Six hidden anchors hold a robot's 3 mm ASA cover to the flat rim of its hull by M4 screws that come up through the 4 mm rim. From the screw's axis at the rim's top face, the cover's inner wall stands 12.9 mm outward near its foot and leans inward by 12 degrees; a foam seal, 3 mm thick and 2 where the wall's foot squeezes it, lies on the rim from 9 mm outward. Inward, a bracket's foot ends at 13 mm, and beside the rear two anchors a welded cross member ends at 10 mm. Each anchor must take 110 N, its share if someone lifts the robot by its cover, and 600 are needed a year.

Nothing should show outside, so each anchor is a block glued to the cover's inner wall, with a threaded insert for the screw. I print it in PA12 powder: the wedge shape costs nothing extra, and 600 small blocks a year fill little of a build.

The outer face leans by the wall's 12 degrees, so the glue film stays even. It is 30 mm long and about 13 mm high, so 110 N makes 110 / 400 = 0.28 MPa of shear, low for an adhesive on ASA. But the wall pulls 11.3 mm outward of the screw, and so tips the block. If the film took all of that, its edge would see 110 × 11.3 / (30 × 13.3² / 6) = 1.4 MPa of peel, which a structural adhesive still bears on roughened ASA and PA12. If the foot's inner edge takes it, the screw pulls with 110 × (11.3 + 7) / 7 = 288 N, which the insert holds.

The foot is 15 mm wide and rests on the rim. Below 3 mm it steps back to 8 mm from the axis, which keeps it 1 mm off the foam's side. Inward of the wall the foam isn't squeezed, so its top just touches the step, which doesn't press on it. Inward the foot ends at 7 mm, 3 mm clear of the cross member and 6 of the bracket. The hole is 5 mm wide and 12 deep, for a melted-in M4 insert with room for the screw's tip.

The part in build123d (millimetres):

```python
"""Shell block."""

import math
from build123d import *

Z = Vector(0, 0, 1)
PLATE = 4
TUB_TOP = 314
RIM_Z = TUB_TOP + PLATE
SHELL_Z = 320
SHELL_T = 3
SKIRT = ([(120, -260), (211, -166), (211, 260), (130, 335)], (20, 20, 12, 22, 24), 370, 6)
BLOCK_X = 195
BLOCK = (30, 16)


def frame(origin, z=Z, x=None):
    return Location(Plane(origin=origin, z_dir=z, x_dir=x))


def chamfered(line):
    """A lathe outline of (diameter, z) or (diameter, z, chamfer) as points (radius, z)."""
    points, out = [Vector(p[0] / 2, p[1]) for p in line], []
    for k, (p, v) in enumerate(zip(line, points)):
        out += [v + (points[j % len(points)] - v).normalized() * p[2] for j in (k - 1, k + 1)] if len(p) > 2 else [v]
    return [(v.X, v.Y) for v in out]


def half_section(line):
    with BuildSketch(Plane.XZ) as section:
        with BuildLine():
            Polyline(*chamfered(line), close=True)
        make_face()
    return section.sketch


def outline(points, plane=Plane.XY, radius=0):
    with BuildSketch(plane) as shape:
        with BuildLine():
            Polyline(*points, close=True)
        make_face()
        if radius:
            fillet(shape.vertices(), radius)
    return shape.sketch


def hole(at, along, d, depth, **more):
    return dict(at=tuple(at), along=tuple(along), d=d, depth=depth, **more)


def drill(holes):
    """Cuts plain, tapped, countersunk, counterbored and reamed holes out of the piece in hand."""
    for h in holes:
        d, depth = h["d"], h["depth"]
        line = [(d, -depth), (0, -depth - (0 if h.get("flat") else h.get("point", 0.3) * d))]
        if "tap" in h:
            line = [(h["tap"], 0), (h["tap"], -h["tap_depth"]), (d, -h["tap_depth"]), *line]
        elif "countersink" in h:
            line = [(h["countersink"], 0), (d, (d - h["countersink"]) / 2), *line]
        elif "counterbore" in h or "ream" in h:
            wide, deep = h.get("counterbore") or h["ream"]
            line = [(wide, 0), (wide, -deep), (d, -deep), *line]
        else:
            line = [(d, 0), *line]
        place = frame(h["at"], -Vector(h["along"]))
        revolve(place * half_section([(0, 0), *line]), Axis(h["at"], h["along"]), mode=Mode.SUBTRACT)


def facets(form, wall=0):
    """The side planes of a faceted block, from front to rear on the left, each facing outward."""
    foot, leans = [Vector(x, y, SHELL_Z) for x, y in form[0]], form[1]
    line = [Vector(0, foot[0].Y, SHELL_Z), *foot, Vector(0, foot[-1].Y, SHELL_Z)]
    planes = []
    for a, b, lean in zip(line, line[1:], map(math.radians, leans)):
        normal = (b - a).cross(Z).normalized() * math.cos(lean) + Z * math.sin(lean)
        planes.append(Plane(a - normal * wall, (b - a).normalized(), normal))
    return planes


length, high = BLOCK
side = facets(SKIRT, SHELL_T)[2]
x = lambda z: (side.z_dir.dot(side.origin) - side.z_dir.Z * (RIM_Z + z)) / side.z_dir.X - BLOCK_X
with BuildPart() as block:  # glued into the cover; the step leaves room for the foam
    extrude(outline([(-7, 0), (8, 0), (8, 3), (x(3), 3), (x(high), high), (-7, high)], Plane.XZ), length / 2, both=True)
    drill([hole((0, 0, 0), Z, 5, 12, flat=True)])

result = block.part
```
